A robot carries a welding gun beside a straight bar. This part joins the two and lets the user change the gun's angle, then find the old one again. Take the pivot as datum, with y pointing away from the bar's root.

- Bar: 30 mm wide, with two M6 screws coming through it, one at the pivot and one at y = -54 mm. They reach 7 mm beyond the bar's face.
- Gun cradle: lies on the other face, 66 mm wide, held by four M6 screws at x = ±24, y = 21 and 41 mm. They reach 6.5 mm in. Two 4 mm pins at x = ±14, y = 31 stand out 5 mm.
- Stop: an M6 x 16 screw at x = 38, y = -38 mm, put in from the cradle's side. Its end stands out 8 mm beside the bar and stops the plate's swing at the bar's edge.
- Angles: 15° steps, at least 45° each way.
- Load: up to 28 N m about the pivot, if the nozzle strikes something.
- Dry, with weld dust.
- 200 a year.

Repeatable steps call for holes, not a friction clamp. Nine M6 threads lie on a 54 mm radius at 15° pitch, which gives 60° each way. One screw is the pivot and the other locks the step. The stop screw sits in one of the nine threads and meets the bar after 25° clockwise, seen from the cradle, which leaves only the 15° step that way. For the steps beyond, hold the gun and take the stop screw out first.

At 28 N m the locking screw takes 28 / 0.054 = 520 N, or 12 MPa of bearing pressure over 6 x 7 mm. An 8 mm plate of 6061 is ample, and it is thick enough to take the threads itself, so there are no loose nuts.

The outline is milled from plate. A 61 mm radius leaves 4 mm of metal outside the index holes. Above the pivot the disc is cut away to a 74 mm wide tail, which backs the cradle's full width. The inner corners are rounded to 7 mm for an ordinary cutter.

The pin holes are 4.02 mm and stop 5.5 mm deep. They place the cradle, so its four screws only clamp.

CAD program (OpenSCAD, mm):

```openscad
/* Angle plate. Turns on the middle screw and is locked by the second one, in steps. All through holes are M6.
The pivot is at (0, -72, 211) here, and the brief's y runs along z. The bar's side is y = -72, the cradle's y = -80. */

$fn = 96;
eps = 0.01;

BAR_Y = -52;
BAR_THICK = 20;
PIVOT_Z = 211;
DISC_R = 61;
INDEX_R = 54;
INDEX_STEP = 15;
PLATE = 8;
PLATE_WIDTH = 74;
PLATE_TAIL = 51;
CRADLE_HOLES = [for (x = [-24, 24], z = [232, 252]) [x, z]];

function polar(r, angle) = [r * cos(angle), r * sin(angle)];

module drilled(d, depth) {
    translate([0, 0, -depth]) cylinder(d = d, h = depth + eps);
}

CRADLE_DOWELS = [for (side = [-1, 1]) [side * 14, 242]];
PLATE_Y = BAR_Y - BAR_THICK;
CRADLE_Y = PLATE_Y - PLATE;

module disc() {
    offset(r = 7) offset(delta = -7)
        intersection() {
            circle(DISC_R, $fn = 360);
            polygon([[-2 * DISC_R, -40], [0, -2 * DISC_R], [2 * DISC_R, -40], [0, 32]]);
        }
}

module tail() {
    offset(r = 2) offset(delta = -2)
        translate([-PLATE_WIDTH / 2, 0]) square([PLATE_WIDTH, PLATE_TAIL]);
}

module shape() {
    difference() {
        // the inner corners between disc and tail
        offset(r = -7) offset(delta = 7) {
            disc();
            tail();
        }
        circle(3);
        for (k = [-4:4])
            translate(polar(INDEX_R, -90 + INDEX_STEP * k)) circle(3);
        for (p = CRADLE_HOLES)
            translate([p[0], p[1] - PIVOT_Z]) circle(3);
    }
}

module plate() {
    difference() {
        translate([0, PLATE_Y, PIVOT_Z]) rotate([90, 0, 0])
            linear_extrude(PLATE) shape();
        for (p = CRADLE_DOWELS)
            translate([p[0], CRADLE_Y, p[1]]) rotate([90, 0, 0])
                drilled(4.02, 5.5);
    }
}

plate();
```
